Bowl that joins a toy robot's turning head to its body and houses the speaker. Datum, mm: neck axis, x to the side, y back, z up from the floor.

- Body: the neck turns in a 27.05 mm collar at z 250.2 to 251.4 and a 27.2 mm hole in the body's top, z 258.5.
- Neck gear below: takes a 26.7 mm end at z 245, has 2.9 mm holes at x ±9.3 and drives with up to 0.15 N m. Twelve wires come up through its 12 mm bore.
- Head shell above: flat underside at z 281.3, with 2.9 mm holes on a 46.5 mm radius at 35°, 200° and 285°.
- Speaker 28 across, 5.5 high, front down at z 269, centred at (−18, −25). It must be heard. A post from the head above ends at z 274.6, 0.1 mm over its back, and keeps it in place.
- A motor's soft end cup, 12.2 across, at (35, −22), has its underside at z 267.3 and wants 0.5 of squeeze.
- Lifting the robot by its head pulls with 12 N.
- 60,000 a year, glossy.

Every feature faces up or down, so a bowl with a hollow neck comes out of a plain two-plate tool. ABS, 1.8 mm thick, matches the head's gloss.

The neck tapers from 27 to 26.7 mm. That is its draft, and it leaves about 0.2 mm of play in both of the body's bores. A ring at its top, 3 mm wide, rests on the body. The gear is screwed under the neck and works as the flange that keeps the head on. Two bosses inside the 1.85 mm neck wall take those screws, with the wires between them.

The rim is 116 mm across, and three bosses inside end flush with it under the head shell's holes. The speaker stands on a tube with a 26 mm opening that ends at z 269. Four ribs, joined to the tube's outside, rise past it to z 271.5 and centre the speaker on a 28.2 mm circle. Below it 19 holes of 3.4 mm pierce the bowl, out of sight from above. What stands on the back of a glossy 1.8 mm bowl should be no thicker at its foot than about 0.6 of that, 1.1 mm. A tube that also held the speaker's edge would be 2.4 mm thick at the ledge and 2.7 mm at its foot, and would draw a sink ring into the gloss. This one is 0.9 mm thick at the top and 1.05 mm at its foot, and its ribs are 0.8 and 1.0 mm. The motor's post is 9.6 mm across, which leaves 1.1 mm at its foot; at 10.4 mm it would have 1.5 mm and leave a mark. The three rim bosses need their plastic for the screws and are 2.0 mm thick at their feet. On the full 1.8 mm they would mark the gloss too, so the bowl thins to 1.2 mm under each boss's bore and in a groove 1 mm wide round its foot.

A hollow post rises to z 267.8, 0.5 mm into the soft cup's space, and so presses the motor upward.

The model, in CadQuery:

```python
"""Chin."""

import math
import cadquery as cq


def tan(angle):
    return math.tan(math.radians(angle))


def polar(radius, angle, centre=(0, 0)):
    return centre[0] + radius * math.cos(math.radians(angle)), centre[1] + radius * math.sin(math.radians(angle))


WALL, THIN = 1.8, 1.6                                    # shells; inner mouldings and boards
DRAFT = 1.0
CORE_DRAFT = 0.7
PIN_DRAFT = 0.55
PILOT_D = 2.05
BOSS_D = 5.4
MOTOR_L = 25
WHEEL_D = 30
SPIGOT_D = 27
SPIGOT_TAPER = 0.3
NECK_BOX_Z = 229
NECK_SCREW_X = 9.3
NECK_GEAR_Z = NECK_BOX_Z + 14
CHIN = [(SPIGOT_D / 2, 259.3), (38, 259.3), (54, 268.5), (57.95, 279.8), (58, 281.3)]
CHIN_R = 16                                              # the two bends of the bowl
CHIN_SCREWS = [polar(46.5, a) for a in (35, 200, 285)]
SPEAKER_AT = (-18, -25)
SPEAKER_D = 28
SPEAKER_Z = 269
SOUND_HOLE_D, SOUND_HOLES = 3.4, ((0, 1), (5.2, 6), (10.4, 12))                  # rings: radius, count
DECK_Z = 298.5
NIP_Y = -22
NIP_GAP = 40
ROLLER_AT = ((NIP_GAP + WHEEL_D) / 2, NIP_Y)
SEAT_T, SEAT_SQUEEZE = 2.6, 0.5
SPEAKER_RIB_T, SPEAKER_RIB_SPAN = 0.8, SPEAKER_D + 6     # thickness at the tip; from end to end across the speaker
SINK_WALL, SINK_GROOVE_D = 1.2, 8.2                      # the bowl under and round the rim bosses, against sink marks


def shifted(i, by):
    """Corner i of the line that runs parallel to CHIN, to the left."""
    before, spot, after = [cq.Vector(*p) for p in CHIN[i - 1:i + 2]]
    a, b = (spot - before).normalized(), (after - spot).normalized()
    spot = spot + cq.Vector(-a.y - b.y, a.x + b.x) * (by / (1 + a.dot(b)))
    return spot.x, spot.y


def turned(points, radius):
    """A half section (radius, z) revolved about Z, the two bends of the bowl rounded."""
    section = (
        cq.Sketch()
        .polygon(points + points[:1])
        .vertices(cq.selectors.BoxSelector((30, 250, -1), (56, 275, 1)))
        .fillet(radius)
    )
    return cq.Workplane("XZ").placeSketch(section).revolve(360, (0, 0, 0), (0, 1, 0))


def pad(x, y, d, z0, z1, draft=DRAFT):
    """A drafted round: true size at z0, narrowing toward z1 (widening if the draft is negative)."""
    height = abs(z1 - z0)
    return cq.Workplane(obj=cq.Solid.makeCone(
        d / 2, d / 2 - height * tan(draft), height,
        cq.Vector(x, y, z0), cq.Vector(0, 0, 1 if z1 > z0 else -1),
    ))


def rib(x, y, width, height, tip, root, draft=CORE_DRAFT):
    """A rib that has its true size at the tip and thickens toward its root."""
    more = 2 * abs(root - tip) * tan(draft)
    return (
        cq.Workplane("XY", origin=(x, y, tip))
        .rect(width, height)
        .workplane(offset=root - tip)
        .rect(width + more, height + more)
        .loft(ruled=True)
    )


def boss(x, y, tip, root, d=BOSS_D, bore=PILOT_D):
    """A screw or pin boss, cored down to its root."""
    return pad(x, y, d, tip, root, -CORE_DRAFT).cut(pad(x, y, bore, tip, root, PIN_DRAFT))


def launch_motor_face():
    return DECK_Z - THIN


spigot_end, rim_z = NECK_GEAR_Z + 2, CHIN[-1][1]
bore, floor = SPIGOT_D / 2 - 2, CHIN[0][1] + WALL


def room(wall):
    """The room over a bowl of that thickness."""
    return turned([
        (0, CHIN[0][1] + wall),
        shifted(1, wall),
        shifted(2, wall),
        (CHIN[-1][0] - wall - 0.1, rim_z),
        (CHIN[-1][0] - wall - 0.08, rim_z + 1),
        (0, rim_z + 1),
    ], CHIN_R - wall)


# A thin tube carries the speaker; the ends of two crossed ribs stand past it and centre the speaker
seat = pad(*SPEAKER_AT, SPEAKER_D - 0.2, SPEAKER_Z, 255, -PIN_DRAFT)
for size in ((SPEAKER_RIB_SPAN, SPEAKER_RIB_T), (SPEAKER_RIB_T, SPEAKER_RIB_SPAN)):
    seat = seat.union(rib(*SPEAKER_AT, *size, SPEAKER_Z + 2.5, 255, PIN_DRAFT))
seat = (
    seat
    .cut(pad(*SPEAKER_AT, SPEAKER_D + 0.2, SPEAKER_Z, SPEAKER_Z + 3, -DRAFT))
    .cut(pad(*SPEAKER_AT, SPEAKER_D - 2, SPEAKER_Z, 255, PIN_DRAFT))
)
post = boss(*ROLLER_AT, launch_motor_face() - MOTOR_L - 2 - SEAT_T + SEAT_SQUEEZE, 255, 9.6, 7.6)

# The room inside the shell, less the ribs and bosses that stand in it
hollow = room(WALL)
for x, y in CHIN_SCREWS:
    hollow = hollow.union(room(SINK_WALL).intersect(pad(x, y, SINK_GROOVE_D, rim_z, 255, CORE_DRAFT)))
for x, y in CHIN_SCREWS:
    hollow = hollow.cut(boss(x, y, rim_z, 255))
hollow = hollow.cut(seat).cut(post)

neck = pad(0, 0, 2 * bore, spigot_end - 1, floor + 1, -PIN_DRAFT)
for x in (NECK_SCREW_X, -NECK_SCREW_X):
    neck = neck.cut(pad(x, 0, BOSS_D + 0.2, spigot_end - 2, spigot_end + 8.6))

sound_holes = (
    cq.Workplane("XY", origin=(0, 0, 255))
    .pushPoints([polar(r, 360 * k / count, SPEAKER_AT) for r, count in SOUND_HOLES for k in range(count)])
    .circle(SOUND_HOLE_D / 2)
    .extrude(SPEAKER_Z - 1 - 255)
)

chin = turned([
    (0, spigot_end),
    ((SPIGOT_D - SPIGOT_TAPER) / 2, spigot_end),
    (SPIGOT_D / 2, CHIN[0][1] - 0.6),
    (SPIGOT_D / 2 + 3, CHIN[0][1] - 0.6),
    (SPIGOT_D / 2 + 3.5, CHIN[0][1]),
    *CHIN[1:],
    (0, rim_z),
], CHIN_R)
chin = chin.cut(hollow).cut(neck)
for x in (NECK_SCREW_X, -NECK_SCREW_X):
    chin = chin.cut(pad(x, 0, PILOT_D, spigot_end, spigot_end + 7.2, PIN_DRAFT))
chin = chin.cut(sound_holes)

result = chin
```
